- Clamps the inner rings of two precision bearings, with the spacer between them, on a spindle shaft.
- The datum is the rear face of the second bearing. Its inner ring has a 12 mm bore with a 0.2 mm chamfer, and is 14.9 mm outside. The outer ring stands still and mustn't be touched.
- The shaft carries an M12x0.5 thread from 0.5 to 5 mm behind the datum.
- To reach the thread, the nut passes over a finished rotor 11.2 mm across.
- Around it, a fixed shoulder with an 18.5 mm bore covers the first 2 mm. Cooling air passes the bearing through drillings outside this bore, not through the space between, which is only running clearance. A fixed winding begins at 6.5 mm.
- Clamping force 1 kN; speed 60,000 rpm. Any tilt of the clamping face bends the shaft.
- Dry, oil-free air; removed only when bearings are renewed.
- 3,000 a year.

The clamping face matters most here: if it isn't square to the thread, it loads the bearing on one side and bends the shaft. The nut is therefore turned and threaded in stainless 420, hardened, and its seat ground square to the thread.

Hexagon bar, 14 mm across flats, gives the spanner faces without milling, and its even shape adds little unbalance. The corners are 16.2 mm across, which leaves 1.2 mm of running clearance to the fixed shoulder.

Both ends are chamfered down to 13.9 mm, so the nut touches only the inner ring. The contact runs from 12.4 to 13.9 mm, or 31 mm², and 1 kN presses on it with 32 MPa.

The fine thread has an 11.46 mm core, which just passes the 11.2 mm rotor. At 5 mm long, the nut covers the shaft's whole thread, nine turns, and ends 1.5 mm before the winding. Threadlocker secures it.

The model, in FreeCAD:

```python
"""Front locknut."""

import FreeCAD as App
import Part
from FreeCAD import Vector
from math import cos, hypot, pi, sin

JOURNAL = 12
LOCKNUT_L = 5
LOCKNUT_D = 16.3
LOCKNUT_FLATS = 14
FRONT_LOCKNUT = ([(LOCKNUT_D, 0, 1.2), (LOCKNUT_D, LOCKNUT_L, 1.2)], [(JOURNAL, 0, 0.1), (JOURNAL, LOCKNUT_L, 0.1)])


def chamfered(section):
    """The outside and the inside of a section, with two points in place of each chamfered corner."""
    outside, inside = section
    loop, corners = outside + inside[::-1], []
    for k, (d, z, *size) in enumerate(loop):
        legs = [(p[0] - d, p[1] - z) for p in (loop[k - 1], loop[(k + 1) % len(loop)])]
        corners.append([(d + c * u / hypot(u / 2, w), z + c * w / hypot(u / 2, w)) for c in size for u, w in legs] or [(d, z)])
    return sum(corners[:len(outside)], []), sum(corners[len(outside):], [])[::-1]


def half_section(section):
    outside, inside = chamfered(section)
    points = [Vector(d / 2, 0, z) for d, z in outside + inside[::-1]]
    return Part.Face(Part.makePolygon(points + points[:1]))


def hexagon(across, length):
    radius = across / 2 / cos(pi / 6)
    points = [Vector(radius * cos(k * pi / 3), radius * sin(k * pi / 3), 0) for k in range(6)]
    return Part.Face(Part.makePolygon(points + points[:1])).extrude(Vector(0, 0, length))


nut = half_section(FRONT_LOCKNUT).revolve(Vector(0, 0, 0), Vector(0, 0, 1), 360)
nut = nut.common(hexagon(LOCKNUT_FLATS, LOCKNUT_L)).removeSplitter()

result = nut
Part.show(result)
```
